Design the long shaft that carries drive through a robot's forearm, 1,500 a year. At the rear it takes its torque from a stub of 17 mm diameter, 24 long, with a 5 mm key. At the front it drives a shaft with an involute spline of module 1, 17 teeth and 20 mm length, which begins 799.5 mm ahead of the stub's shoulder. That shaft's nose is chamfered to 18 mm. The nearest bearings have their middles 43.5 mm behind the stub's shoulder and 57 mm ahead of the spline's start, so they are 900 mm apart. The front joint is made blind and must take up differences in length. Peak torque is 32 N m and top speed 3,770 rpm, and part of the way leads through a 34 mm passage.

Torque is no trouble here; whirling decides the section. A tube of 26 x 16, 822 long, turns between bearings 900 mm apart. Over that span its first critical speed is (π/L)²·√(EI/ρA) = 479 rad/s, about 4,600 rpm, a fifth above top speed. A solid 26 mm bar would reach only 3,900, because its core adds weight and little stiffness. The tube also leaves 4 mm all round in the passage.

It is drawn 42CrMo4 tube, machined at the ends. The rear socket is ground 0.02 under the stub and pressed on, with a keyway. An 8 mm cross hole lets the keyway tool run out.

The front end has an internal spline 24 deep, cut on a gear shaper, which slides over the driven shaft and takes up length. A relief groove behind it ends the teeth.

The joint is made blind, so the socket has a lead-in. With a plain broken edge its mouth would open to 17 mm, 1 mm less than the driven shaft's nose. A 45° chamfer opens it to 22 mm. That catches a nose up to 2 mm off centre, and 19.5 mm of full teeth stay engaged.

The model, in FreeCAD:

```python
"""A6 drive tube."""

import FreeCAD as App
import Part
from FreeCAD import Vector
import math

PRESS = {22: 0.02, 40: 0.03, 60: 0.04, 100: 0.08}  # interference of ground faces up to that diameter
BREAK = 0.5
KEYS = {5: (5, 3, 2.3), 6: (6, 3.5, 2.8), 10: (8, 5, 3.3)}  # DIN 6885, by width: height, depth in the shaft, depth in the hub
BACKLASH = 0.1


def tight(d):
    return next(over for limit, over in PRESS.items() if d <= limit)


def polar(radius, angle):
    return radius * math.cos(math.radians(angle)), radius * math.sin(math.radians(angle))


def flank(module, teeth, radius):
    """Half the angle of an involute tooth at a radius, in radians."""
    pressure = math.radians(20)
    local = math.acos(min(module * teeth / 2 * math.cos(pressure) / radius, 1))
    return (math.pi / 2 - BACKLASH / module) / teeth + math.tan(pressure) - pressure - math.tan(local) + local


B6004_WIDTH = 12
PULLEY_LENGTH = 31
ARM_BACK = -185
ARM_FRONT = 630
SPLINE_MODULE, SPLINE_TEETH = 1, 17
SPLINE_PLAY = 0.03
SPLINE_SOCKET, SPLINE_RELIEF = 24, (4, 20.5)
SPLINE_MOUTH = 22  # diameter of the socket's lead-in, which catches the driven shaft's nose of 18


def spline_outline():
    """The socket round a spline; a gap lies on +x."""
    radii = [SPLINE_MODULE * (SPLINE_TEETH / 2 + k) for k in (-1.1, -0.5, 0, 0.5, 1.25)]
    half = [math.degrees(flank(SPLINE_MODULE, SPLINE_TEETH, r) + SPLINE_PLAY / r) for r in radii]
    return [polar(r, 360 * k / SPLINE_TEETH + way * a) for k in range(SPLINE_TEETH) for way in (-1, 1) for r, a in list(zip(radii, half))[::-way]]


TUBE_SOCKET, END_FLOAT, A6_JOURNAL, SPACER_RING = 26, 1.5, 17, (20, 26, 3)
INNER_START = ARM_FRONT + 22
CLIP_END = 3.5  # a circlip's groove with the land behind it
STUB_BEARING = ARM_BACK - B6004_WIDTH
STUB_START, PULLEY_AT = STUB_BEARING - CLIP_END, STUB_BEARING + B6004_WIDTH + SPACER_RING[2]
STUB_JOURNAL = PULLEY_AT + PULLEY_LENGTH + CLIP_END - STUB_START


def make_drive_tube(d, journal, key, start, end, bore=16):
    """A connecting shaft. It is a tube, so that it doesn't whirl. Its rear end is keyed on its driver; its front end slides on a greased spline.

    On the stub shaft it is pressed."""
    length = end - start
    blank = Part.makeCylinder(d / 2, length)
    tube = blank.makeChamfer(BREAK, [e for e in blank.Edges if isinstance(e.Curve, Part.Circle)])

    # the bore, and the socket for the journal with its lead-in
    socket = (journal - tight(journal)) / 2
    tube = tube.cut(Part.makeCylinder(bore / 2, length))
    tube = tube.cut(Part.makeCylinder(socket, TUBE_SOCKET))
    tube = tube.cut(Part.makeCone(socket + BREAK, socket, BREAK))

    # the relief behind the spline
    width, relief = SPLINE_RELIEF
    tube = tube.cut(Part.makeCylinder(relief / 2, width, Vector(0, 0, length - SPLINE_SOCKET - width)))

    # Where the keyway's tool leaves the cut.
    tube = tube.cut(Part.makeCylinder(4, d / 2 + 1, Vector(0, 0, TUBE_SOCKET + 2), Vector(1, 0, 0)))
    tube = tube.cut(Part.makeBox(journal / 2 + KEYS[key][2], key, TUBE_SOCKET + 2, Vector(0, -key / 2, 0)))

    points = [Vector(x, y, length - SPLINE_SOCKET) for x, y in spline_outline()]
    spline = Part.Face(Part.makePolygon(points + points[:1]))
    tube = tube.cut(spline.extrude(Vector(0, 0, SPLINE_SOCKET)))

    # the lead-in, at 45 degrees
    mouth = SPLINE_MOUTH / 2
    tube = tube.cut(Part.makeCone(0, mouth, mouth, Vector(0, 0, length - mouth)))
    return tube.removeSplitter()


result = make_drive_tube(26, A6_JOURNAL, 5, STUB_START + STUB_JOURNAL, INNER_START + SPLINE_SOCKET - END_FLOAT)
Part.show(result)
```
